Fixed ring of the output bearing in a robot's gear reducer. Depths run back from its front face.

- Housing: bore 114 H7. Twelve M4 bolts on a 106 mm circle, at 15°, 45° and so on, pass right through.
- Rollers: forty, 6 mm across and 5.9 long, on a 90 mm circle at depth 12.5. They lean 45° alternately each way and must run 0.002 mm tight.
- Turning ring inside: 88 mm across to depth 7, then 89 from depth 7.5.
- Lip seal 88 x 99 x 6, pressed in from the front and not standing proud.
- Gear flange, 4 mm thick: seats at depth 21, centred by a 90.98 mm pilot 2 mm long. Four M4 x 10 screws hold it, on 106 mm at 0°, 90°, 180° and 270°. An O-ring 94 x 1.8 seals it.
- Loads: 2,500 N on the rollers.
- Grease, 70 °C; 10,000 a year.

Rollers, seal and bolts share a narrow ring, so the raceway is cut straight into it. Bearing steel 100Cr6 allows 60 HRC there. At this volume a forged ring saves boring out a solid bar; it is then turned, drilled, hardened, ground and blackened.

The raceway is a 90° V, because the rollers lean 45° both ways. A relief 0.9 wide, cut 0.3 past the point of the V, gives the grinding wheel room. It leaves 1.2 mm of steel to the housing holes.

The 91 mm bore clears the turning rim by 1 mm a side, leaves each roller about 4.6 mm of flank, and centres the flange's pilot. The seal seat is 99 mm across and 6.5 deep, so the seal sits 0.5 below the face. A 97 mm step behind it holds grease.

At the rear the O-ring groove is 1.35 deep, which squeezes the 1.8 cord by 0.45. The four blind M4 threads are 8 deep, for screws that enter 6.

The model, in CadQuery:

```python
"""Outer ring."""

import cadquery as cq
from math import radians, sqrt, tan

EDGE = 0.5  # chamfer of outer edges
LEAD = 0.3  # lead-in of pilots and seats
HOLE_EDGE = 0.2  # chamfer of holes and thin rings
M4 = dict(d=4, pitch=0.7, drill=3.3, clear=4.5, head=7, high=4, key=3)
M4_THREAD, M4_DRILLED = 8, 10.5  # depths of blind holes
DRILL_POINT = 140
OUTER_D, OUTER_W, OUTER_AT = 114, 21, 10.5
HOUSING_CIRCLE, HOUSING_HOLES = 106, 12
OUTER_BORE = 91  # also centres the gear flange
HOUSING_START, REAR_SCREWS = 180 / HOUSING_HOLES, 4  # the rear screws stand midway between holes
BIG_RING_D = 94
BIG_GROOVE_W = 2.4
BIG_GROOVE = 1.35
SEAL_OD, SEAL_W, SEAL_SUNK = 99, 6, 0.5
SEAL_STEP_D, SEAL_STEP = 97, 1  # grease room behind the lip
SEAL_SEAT = SEAL_SUNK + SEAL_W
ROLLER_D = 6
ROLLER_CIRCLE = 90
RACE_AT = 23  # the rollers' plane, from the reducer's front face as OUTER_AT is: 12.5 behind this ring's own front face
PRELOAD = 0.002  # the raceway is this much smaller than the rollers: 0.003 off this ring's diameter and 0.003 onto the inner ring's, about 100 N on each roller
RACE_HALF = (ROLLER_D - PRELOAD) / sqrt(2)  # half the diagonal of the square raceway
RELIEF_W, RELIEF = 0.9, 0.3


def vee(side, land_r, z):
    """Section of a V raceway with its root relief, from the front: side is 1 in the outer ring, -1 in the inner."""
    root = ROLLER_CIRCLE / 2 + side * RACE_HALF
    mouth, neck = abs(root - land_r), RELIEF_W / 2
    half = [(land_r, mouth), (root - side * neck, neck), (root + side * RELIEF, neck)]
    return [(r, z + h) for r, h in half] + [(r, z - h) for r, h in reversed(half)]


def blind_hole(d, depth, drill, drilled):
    """A blind hole below z = 0, tapped or reamed to d, with its chamfer and the drill's point."""
    r, core = d / 2, drill / 2
    point = core / tan(radians(DRILL_POINT / 2))
    return (
        cq.Workplane("XZ")
        .polyline([(0, 0), (0, -drilled - point), (core, -drilled), (core, -depth), (r, -depth), (r, -HOLE_EDGE), (r + HOLE_EDGE, 0)])
        .close()
        .revolve(360, (0, 0, 0), (0, 1, 0))
    )


def tapped_hole(screw, thread, drilled):
    return blind_hole(screw["d"], thread, screw["drill"], drilled)


rim, bore, seat, step = OUTER_D / 2, OUTER_BORE / 2, SEAL_OD / 2, SEAL_STEP_D / 2
screw_hole = tapped_hole(M4, M4_THREAD, M4_DRILLED)

section = [
    (seat + EDGE, 0), (seat, -EDGE), (seat, -SEAL_SEAT), (step, -SEAL_SEAT),
    (step, -SEAL_SEAT - SEAL_STEP), (bore, -SEAL_SEAT - SEAL_STEP),
    *vee(1, bore, OUTER_AT - RACE_AT),
    (bore, -OUTER_W + LEAD), (bore + LEAD, -OUTER_W),
    (rim - LEAD, -OUTER_W), (rim, -OUTER_W + LEAD),
    (rim, -EDGE), (rim - EDGE, 0),
]
ring = cq.Workplane("XZ").polyline(section).close().revolve(360, (0, 0, 0), (0, 1, 0))

# O-ring groove
groove = (
    cq.Workplane("XY", origin=(0, 0, -OUTER_W))
    .circle(BIG_RING_D / 2 + BIG_GROOVE_W)
    .circle(BIG_RING_D / 2)
    .extrude(BIG_GROOVE)
)
ring = ring.cut(groove)

ring = (
    ring.copyWorkplane(cq.Workplane("XY"))
    .polarArray(HOUSING_CIRCLE / 2, HOUSING_START, 360, HOUSING_HOLES)
    .cskHole(M4["clear"], M4["clear"] + 2 * HOLE_EDGE, 90)
)

rear_holes = (
    cq.Workplane("YX", origin=(0, 0, -OUTER_W))
    .polarArray(HOUSING_CIRCLE / 2, 0, 360, REAR_SCREWS)
    .eachpoint(lambda loc: screw_hole.val().moved(loc), True)
)
result = ring.cut(rear_holes)
```
